In a servo motor's stator, one coil side has to be insulated from the iron and from the next phase's coil. Take the axis as datum: the tooth is 2.8 mm wide, its winding room runs from 10.9 to 15.8 mm out, and the slot's middle plane lies at 15° to the tooth. The core is 27.4 mm long, with a 1 mm insulator on each end. The coil is wound on the tooth after the insulation is in place. A 230 V drive with a 325 V link feeds the winding, which must be class F and runs at an estimated 120 to 135 °C. With 24 in each motor, 480,000 are used a year.

Every tenth of thickness here is taken from the copper, so I use 0.1 mm polyester film of a class F grade rather than a moulded liner. It is cut on a steel-rule die and creased hot over a form.

Four creases take it along the shoe, the tooth's flank, the slot's back and the slot's middle. It stays open for winding. Then the flap from the back is folded along the middle and tucked behind the lip from the shoe. They overlap by about 1.5 mm, so no straight gap leads from the coil to its neighbour, and each coil brings its own film to the middle of the slot.

The liner is 29.4 mm long. It passes the iron by 1 mm at each end and covers the sides of the end insulators, where the wire turns over the core's edge.

The model, in OpenSCAD:

```openscad
// Slot liner. A film all round one side of the coil on x; its ends are folded over each other after winding, between the phases.

$fn = 96;

LAMINATIONS = 76;
STACK_PITCH = 0.36;
STACK_L = LAMINATIONS * STACK_PITCH;
SLOTS = 12;
SLOT_PITCH = 360 / SLOTS;
TOOTH_W = 2.8;
// the winding room along a tooth, from the axis
SHOE = 10.9;
SLOT_BACK = 15.8;
LINER_T = 0.1;
LINER_PLAY = 0.02;
LINER_LAP = 1.8;
INSULATOR_T = 1;
LINER_L = STACK_L + 2 * INSULATOR_T;

FLAP = 2 * LINER_PLAY + LINER_T;  // from the slot's middle: the flap tucks in behind the lip

function xy(c) = [c[0], c[1]];
function unit(v) = v / norm(v);
function reverse(list) = [for (i = [len(list) - 1 : -1 : 0]) list[i]];

// The arc that rounds corner p between its neighbours a and b.
function arc(a, p, b, radius) =
    let (
        u = unit(a - p),
        v = unit(b - p),
        angle = acos(u * v),
        centre = p + unit(u + v) * radius / sin(angle / 2),
        start = p + u * radius / tan(angle / 2) - centre,
        from = atan2(start[1], start[0]),
        sweep = sign(cross(v, u)) * (180 - angle),
        steps = ceil($fn / 4)
    )
    [for (i = [0 : steps])
        let (t = from + sweep * i / steps)
        centre + radius * [cos(t), sin(t)]];

// A face through corners [x, y], each rounded if it has a third number.
module outline(corners) {
    n = len(corners);
    polygon([for (i = [0 : n - 1])
        let (c = corners[i])
        each len(c) == 3
            ? arc(xy(corners[(i + n - 1) % n]), xy(c), xy(corners[(i + 1) % n]), c[2])
            : [c]]);
}

// The y beside the tooth on x that stops so far short of the slot's middle.
function toward_slot(x, short) = x * tan(SLOT_PITCH / 2) - short / cos(SLOT_PITCH / 2);

// Lip, shoe, flank, back and flap, along the film's outer face or so far inside it.
function liner_corners(inset = 0) =
    let (
        shoe = SHOE + inset,
        flank = TOOTH_W / 2 + inset,
        back = SLOT_BACK - inset,
        bend = 2 * LINER_T - inset,
        lip = SHOE + LINER_LAP + inset * sin(SLOT_PITCH / 2),
        flap = SHOE + 3 * LINER_T + inset * sin(SLOT_PITCH / 2)
    )
    [
        [lip, toward_slot(lip, LINER_PLAY + inset)],
        [shoe, toward_slot(shoe, LINER_PLAY + inset), bend],
        [shoe, flank, bend],
        [back, flank, bend],
        [back, toward_slot(back, FLAP + inset), bend],
        [flap, toward_slot(flap, FLAP + inset)]
    ];

module liner() {
    linear_extrude(height = LINER_L, center = true)
        outline(concat(liner_corners(), reverse(liner_corners(LINER_T))));
}

liner();
```
